- Keeps a bundle of thin copper refrigerant pipes from rattling on one another. Four per unit, 6,000 a year, at four heights.
- The pipes run up along the coil, 12° off upright, 6.35 across, already bent and brazed at both ends when it is fitted.
- Datum: x from the cabinet wall, y from the coil's front face.
- Pipe centres, in mm: (52.7, 165), (44, 170), (35.3, 165), (52.7, 155), (44, 150), (35.3, 155), (52.7, 113), (44, 108), (35.3, 113).
- Two to nine of these places are filled, depending on the height.
- The coil's rear face is at y 88. Nothing else is there to fix to.
- Cold, wet surfaces, and vibration from a compressor.

Neighbouring pipes are 10 mm apart, so only 3.65 mm of air parts them. A soft plate with a hole for every place holds that gap and damps the shaking. One pattern with all nine holes serves all four heights; some holes just stay empty.

EPDM rubber stands the cold and the wet. The holes are 6.1 mm for 6.35 mm pipe, so the rubber grips and the plate stays where it is put without a fixing. Between the closest holes 3.9 mm of rubber is left, and 4.3 mm to the nearest edge.

The plate is 58 × 82 mm and 6 mm thick. It ends 2 mm from the wall and 10 mm behind the coil. A steel-rule die cuts it from sheet in one stroke, which suits 6,000 a year. As the pipes are already brazed, the fitter opens the holes with a knife. Of the three nearest the coil, the middle one is cut straight out to the edge, and from it the fitter cuts into the two beside it. The other six stand in a ring, and each cut out to the edge they would leave a middle piece, 6 mm thick, that can't get in through the 3.65 mm gaps. So the fitter cuts from the edge into one of the six and on from hole to hole, all the way round, and the middle piece drops out. The plate then wraps round the pipes. The rubber between two holes is 3.9 mm wide where it was cut, so it presses in between their pipes, and each of the six holes keeps two thirds of its rim to hold its pipe.

The part in FreeCAD (millimetres):

```python
"""Feeder spacer. It clips over the feeders (the thin pipes), holds them apart and damps them.

Here x is measured from the cabinet's middle, so the wall is at x = -285; y is from the coil's front face.
"""

from math import cos, radians, sin

import FreeCAD as App
import Part
from FreeCAD import Vector

FEED_X = -241
FEED_Y = 160
FEED_CIRCLE = 10
FEED_RETURN = 42
SPACER, SPACER_AT, SPACER_T, SPACER_R, SPACER_HOLE = (58, 82), (-254, 139), 6, 2, 6.1
FEEDS = [(FEED_X + FEED_CIRCLE * cos(radians(a)), FEED_Y + FEED_CIRCLE * sin(radians(a))) for a in (30, 90, 150, 330, 270, 210)]
RETURNS = [(x, y - FEED_RETURN) for x, y in FEEDS[3:]]


def plate(w, h, t, radius):
    box = Part.makeBox(w, h, t, Vector(-w / 2, -h / 2, 0))
    upright = [e for e in box.Edges if abs(e.tangentAt(e.FirstParameter).z) > 0.9]
    return box.makeFillet(radius, upright)


holes = [Part.makeCylinder(SPACER_HOLE / 2, SPACER_T, Vector(x, y, 0)) for x, y in FEEDS + RETURNS]

result = plate(*SPACER, SPACER_T, SPACER_R).translated(Vector(*SPACER_AT, 0)).cut(holes)
Part.show(result)
```
